When someone briskly lifts a 315 g wooden dinosaur by its head, up to 4 N (3.1 N of weight, the rest from the jerk) tries to slide the neck forward out of the body; this part prevents it. The neck's spine stands on the centre line, between two body frames centred 14.5 mm to either side, and all three are upright plates 3 mm thick. Measured from the middle plane of the 3 mm shelf under them, the spine is about 16 mm high and the frames 14 mm. Each has a 3 mm notch in its top edge that ends at 9 mm, and the notches line up across the body. Outer plates leave 25 mm of room on each side of the centre line. The part goes in last, by hand and without glue, and must come out again for repair. Yearly need: 40,000.

The three notches ask for one cross plate dropped in from above. It is laser-cut 3 mm plywood with three slots from below, at the centre and 14.5 mm to each side. All end at 9 mm, where the notches end, so the plate seats on all three uprights at once. Once it is down, the spine can't move along the frames without shearing wood, and 4 N is far too little for that.

The arch is 18 mm high in the middle and 20.5 mm to each side. That leaves 9 mm of wood over the centre slot and about 4.5 mm outside the frames, so the end legs don't break off when it is pushed home.

Slots are 2.92 mm wide, with crush bumps and eased mouths. Friction keeps it down, and it can be pulled up by its crown.

The part in build123d (millimetres):

```python
"""Neck lock. Dropped over the spine and both frames, it keeps the neck from sliding out."""

from math import copysign, sqrt
from build123d import *

PLY = 3
GRIP = 0.08  # slots and mortises are this much under size
EASE = 0.7  # radius at the mouth of a slot
NIB, NIB_R = 0.15, 2  # a bump on each flank crushes, and takes up the scatter of sheet and cut
DOWN = -90
SIDES = (-1, 1)  # right, left
FRAME_IN = 13
FRAME_Y = FRAME_IN + PLY / 2
NECK_LOCK_LAP = 9


def contour(*runs):
    """A closed outline. A run of three points or more is a smooth curve, and straight lines join the runs."""
    with BuildSketch() as outline:
        with BuildLine():
            if len(runs) == 1 and runs[0][0] != runs[0][-1]:
                Spline(*runs[0], periodic=True)
            else:
                for run, following in zip(runs, runs[1:] + runs[:1]):
                    if len(run) > 2:
                        Spline(*run)
                    elif len(run) == 2:
                        Line(*run)
                    if run[-1] != following[0]:
                        Line(run[-1], following[0])
        make_face()
    return outline.sketch


def flipped(half):
    """The same run on the other side of the middle line, in the order that continues round the outline."""
    return [(-x, y) for x, y in reversed(half) if x]


def across(half):
    """A run from the middle line outward, continued to the other side."""
    return flipped(half) + half


def nib(frame, along, flank):
    """Draws a low bump on a flank that lies beside the frame's X axis."""
    half, crest = sqrt(2 * NIB_R * NIB - NIB ** 2), flank - copysign(NIB, flank)
    arc = Edge.make_three_point_arc((along - half, flank), (along, crest), (along + half, flank))
    add(frame * Face(Wire([arc, Edge.make_line(arc @ 1, arc @ 0)])))


def slot(sketch, root, heading, width=PLY, ease=EASE, nibs=SIDES):
    """Cuts a tight lap slot from its root out through the nearest edge, and eases its mouth."""
    frame, half = Pos(*root) * Rot(0, 0, heading), (width - GRIP) / 2
    strip = frame * Pos(50, 0) * Face.make_rect(100, 2 * half)
    add((sketch.sketch_local & strip).faces().sort_by_distance((*root, 0))[0], mode=Mode.SUBTRACT)
    corners = [(frame * Pos(0, side * half)).position for side in SIDES]
    flank = lambda corner: max((e for e in sketch.edges() if e.distance_to(corner) < 1e-4), key=lambda e: abs((e % 0.5).dot(frame.x_axis.direction)))
    fillet([flank(corner).vertices().sort_by_distance(corner)[-1] for corner in corners], ease)
    depth = min(flank(corner).length for corner in corners)
    for side in nibs:
        nib(frame, depth / 2, side * half)


def slots(sketch, places, lap, heading, width=PLY):
    """Cuts a slot at each place on both sides of the middle line."""
    for x in sorted({side * place for place in places for side in SIDES}):
        slot(sketch, (x, lap), heading, width)


with BuildPart() as part:
    with BuildSketch() as sketch:
        arch = across([(0, 18), (9, 17.5), (16, 15), (20, 9), (20.5, PLY / 2)])
        add(contour(arch, arch[:1]))
        slots(sketch, [0, FRAME_Y], NECK_LOCK_LAP, DOWN)
    extrude(amount=PLY / 2, both=True)

result = part.part
```
